In each rotor pod of a toy quadcopter, one piece holds the motor and the rotor's two bushes at their gear centres; 400,000 are needed a year. The datum is the rotor's axis at the seam between the body shells. The bushes, 3 mm across and 2 mm long, have their outer faces 0.7 mm below and 14.3 mm above it. The 7 x 16 mm motor stands 10.35 mm inboard, shaft down, its face 1.3 mm below the seam. Its two 0.5 mm leads come down its inboard side and run on inboard. Below turns a gear of 18.4 mm diameter, whose rim reaches to 1.9 mm under the seam. The pod, 10.5 mm in inner radius, offers a ledge on each side at seam level, 4 mm wide, centred 0.8 mm inboard, from radius 9.55. A rib above each ledge, 0.7 mm thick and centred 1.6 mm inboard, leaves 0.9 mm. The pod's roof, 7.2 mm above the seam, has a 5 mm hole on the rotor's axis, and opens over the motor into a tower, there 8.5 mm wide inside. At 18.8 mm inboard, a 2.9 mm spigot rises 0.7 mm, and a boss above leaves 0.9 mm. A thumb may push the rotor down onto the upper bush's end with 50 N.

Gear centres and a 50 N push decide this piece. I mould both seats in one part, so no joint lies between motor and rotor. Nylon is tough, and springy enough to grip the motor.

The bushes press into the ends of a slim tube, with 0.05 mm of interference. Its bore widens toward each end, for the mould's two pins.

Two wings rest 0.8 mm on the ledges, under a web 1.2 mm thick and about 7 mm deep. Each wing takes 25 N: 25 × 7.6 / 10.4 mm³ = 18 MPa beside the tube. Below the seam the web runs on as a keel, which fits between the ledges with 0.1 mm on each side and so places the rotor across the arm. A tab on the spigot, with a 3 mm hole, places it along the arm and stops the carrier turning.

The motor sits in a sleeve 8 mm high, against a lip that is cut away where the gear runs. A 3.2 mm slit lets the sleeve's upper end, 0.2 mm under size, spring round the can, and gives the leads a way down. Two pegs on the tab guide them.

CAD program (FreeCAD, mm):

```python
"""Carrier. The origin lies on the rotor's axis, 21.5 mm below the seam; z points up, and x outward along the arm."""

import math
import FreeCAD as App
import Part
from FreeCAD import Vector

ROTOR_XY = 72
ROTOR_R = ROTOR_XY * math.sqrt(2)
SEAM = 21.5
DRAFT = 1
PLAY = 0.1
POD_R = 11.2
SINK_BOSS_D = 4.8
ARM_SCREW_R = 83
PIN_D = 1
MODULE = 0.3
SHIFT = 0.4
PINION_TEETH, GEAR_TEETH = 9, 60
CENTRES = MODULE * (PINION_TEETH + GEAR_TEETH) / 2
PRESS = 0.05  # interference in the mouldings
LEAD_IN = 0.3
GEAR_TIP_R = MODULE * (GEAR_TEETH / 2 + 1 - SHIFT)
GEAR_ROOM = GEAR_TIP_R + 0.37  # the radius that is kept free round the main gear
MOTOR_D, MOTOR_L = 7, 16
MOTOR_Z = 20.2
CARRIER_WALL, PLATE_T = 0.7, 0.9
SLEEVE_TOP, SLEEVE_SLIT, SLEEVE_HOLE_D = MOTOR_Z + MOTOR_L / 2, 3.2, 5
SLEEVE_PINCH = 0.2  # the slit upper end of the sleeve is this much under the can, and springs
TUBE_D, TUBE_BORE, TUBE_Z, TUBE_TOP = 4.4, 2.4, 20.8, 35.8
WING_W, WING_X, WING_R, WEB_T = 4, -0.8, 10.35, 1.2
WEB_TOP = [(9.6, 23.4), (8, 25.6), (5.2, 27.8), (2, 28)]  # radius from the rotor's axis, and z
SPIGOT_D = 2.9
BUSH_D = 3
BUSH_L = 2
LEAD_PEG_AT, LEAD_PEG_H = (ARM_SCREW_R + 2.3, 2), 2.2  # place of the pegs, outward from the craft's centre and to each side of the arm's middle, and their height


def post(d, z0, z1, draft=DRAFT):
    """A round boss or pin that is d across at z0 and narrows toward z1; with a negative draft it widens."""
    less = abs(z1 - z0) * math.tan(math.radians(draft))
    return Part.makeCone(d / 2, d / 2 - less, abs(z1 - z0), Vector(0, 0, z0), Vector(0, 0, z1 - z0))


def rib_block(length, width, z0, z1):
    """A drafted block that is length by width at z0 and widens toward z1."""
    more = 2 * abs(z1 - z0) * math.tan(math.radians(DRAFT))
    wires = []
    for z, grow in ((z0, 0), (z1, more)):
        x, y = (length + grow) / 2, (width + grow) / 2
        wires.append(Part.makePolygon([Vector(-x, -y, z), Vector(x, -y, z), Vector(x, y, z), Vector(-x, y, z), Vector(-x, -y, z)]))
    return Part.makeLoft(wires, True, True)


def turned(*points):
    """A solid of revolution about z from the corners (r, z) of its half section."""
    corners = [Vector(r, 0, z) for r, z in points]
    section = Part.Face(Part.makePolygon(corners + corners[:1]))
    return section.revolve(Vector(0, 0, 0), Vector(0, 0, 1), 360)


def wings():
    """Both wings with their web, which runs on below them as a keel."""
    plate_top, keel = SEAM + PLATE_T, GEAR_ROOM - PLAY
    side = [(keel - LEAD_IN, TUBE_Z), (keel, TUBE_Z + LEAD_IN), (keel, SEAM), (WING_R, SEAM), (WING_R - 0.25, plate_top), *WEB_TOP]
    part = Part.makeBox(WING_W, 2 * POD_R, PLATE_T, Vector(WING_X - WING_W / 2, -POD_R, SEAM))
    part = part.fuse([
        rib_block(WEB_T - 0.1, 2 * POD_R, WEB_TOP[-1][1], SEAM),
        Part.makeBox(WEB_T, 2 * POD_R, SEAM - TUBE_Z, Vector(-WEB_T / 2, -POD_R, TUBE_Z)),
    ])
    return part.common(turned((0, TUBE_Z), *side, (0, WEB_TOP[-1][1]))).removeSplitter()


plate_top, sleeve_d, tab_x = SEAM + PLATE_T, MOTOR_D + 2 * CARRIER_WALL, ARM_SCREW_R - ROTOR_R
seat, bore, jaws, spigot = (BUSH_D - PRESS) / 2, (MOTOR_D - PRESS) / 2, (MOTOR_D - SLEEVE_PINCH) / 2, (SPIGOT_D + PLAY) / 2
middle, webbed = (TUBE_Z + TUBE_TOP) / 2, wings()
shaft_way = turned((0, TUBE_Z), (seat + 0.15, TUBE_Z), (seat, TUBE_Z + LEAD_IN), (seat, TUBE_Z + BUSH_L), (TUBE_BORE / 2, TUBE_Z + BUSH_L), (TUBE_BORE / 2 - 0.1, middle),
                   (TUBE_BORE / 2, TUBE_TOP - BUSH_L), (seat, TUBE_TOP - BUSH_L), (seat, TUBE_TOP - LEAD_IN), (seat + 0.15, TUBE_TOP), (0, TUBE_TOP))
motor_seat = turned((0, MOTOR_Z - 1), (SLEEVE_HOLE_D / 2, MOTOR_Z - 1), (SLEEVE_HOLE_D / 2, MOTOR_Z), (bore, MOTOR_Z), (bore, SLEEVE_TOP - 4),
                    (jaws, SLEEVE_TOP - 2), (jaws, SLEEVE_TOP - 0.5), (bore + 0.15, SLEEVE_TOP), (0, SLEEVE_TOP))

# half a turn puts the seam edges of the sleeve's round faces in the slit
sleeve_place = App.Placement(Vector(-CENTRES, 0, 0), App.Rotation(Vector(0, 0, 1), 180)).toMatrix()

tab_r = SINK_BOSS_D / 2
tab = Part.Wire([
    Part.LineSegment(Vector(tab_x, -tab_r, SEAM), Vector(0, -tab_r, SEAM)).toShape(),
    Part.Arc(Vector(0, -tab_r, SEAM), Vector(tab_r, 0, SEAM), Vector(0, tab_r, SEAM)).toShape(),
    Part.LineSegment(Vector(0, tab_r, SEAM), Vector(tab_x, tab_r, SEAM)).toShape(),
    Part.Arc(Vector(tab_x, tab_r, SEAM), Vector(tab_x - tab_r, 0, SEAM), Vector(tab_x, -tab_r, SEAM)).toShape(),
])
carrier = Part.Face(tab).extrude(Vector(0, 0, PLATE_T))

added = [
    Part.makeBox(1.6, 7.2, PLATE_T, Vector(tab_x + 2.4 - 0.8, -3.6, SEAM)),
    webbed,
    post(TUBE_D + 0.3, SEAM, TUBE_TOP, DRAFT * 0.6),
    post(TUBE_D + 0.3, SEAM, TUBE_Z).rotated(Vector(0, 0, 0), Vector(0, 0, 1), 90),  # seam edge in the keel
]
for way in (1, -1):
    added.append(post(PIN_D, plate_top, plate_top + LEAD_PEG_H).translated(Vector(LEAD_PEG_AT[0] - ROTOR_R, way * LEAD_PEG_AT[1], 0)))
added += [
    post(sleeve_d + 0.1, SEAM, SLEEVE_TOP, 1.3 * DRAFT).transformed(sleeve_place),
    post(sleeve_d + 0.1, SEAM, MOTOR_Z - 0.6).transformed(sleeve_place),
    rib_block(CENTRES / 2, CARRIER_WALL, plate_top + 3.2, plate_top).translated(Vector(-CENTRES / 2 + 1, 0, 0)),
]
carrier = carrier.fuse(added).removeSplitter()

carrier = carrier.cut(shaft_way)
carrier = carrier.cut(post(2 * GEAR_ROOM, MOTOR_Z, MOTOR_Z - 1, -DRAFT))
carrier = carrier.cut(motor_seat.transformed(sleeve_place))
# the slit lets the sleeve spring, and takes the leads
carrier = carrier.cut(rib_block(3, SLEEVE_SLIT, plate_top, SLEEVE_TOP).translated(Vector(-CENTRES - bore, 0, 0)))
spigot_hole = turned((0, SEAM), (spigot + 0.2, SEAM), (spigot, SEAM + LEAD_IN), (spigot, plate_top), (0, plate_top))
carrier = carrier.cut(spigot_hole.translated(Vector(tab_x, 0, 0)))

result = carrier
Part.show(result)
```
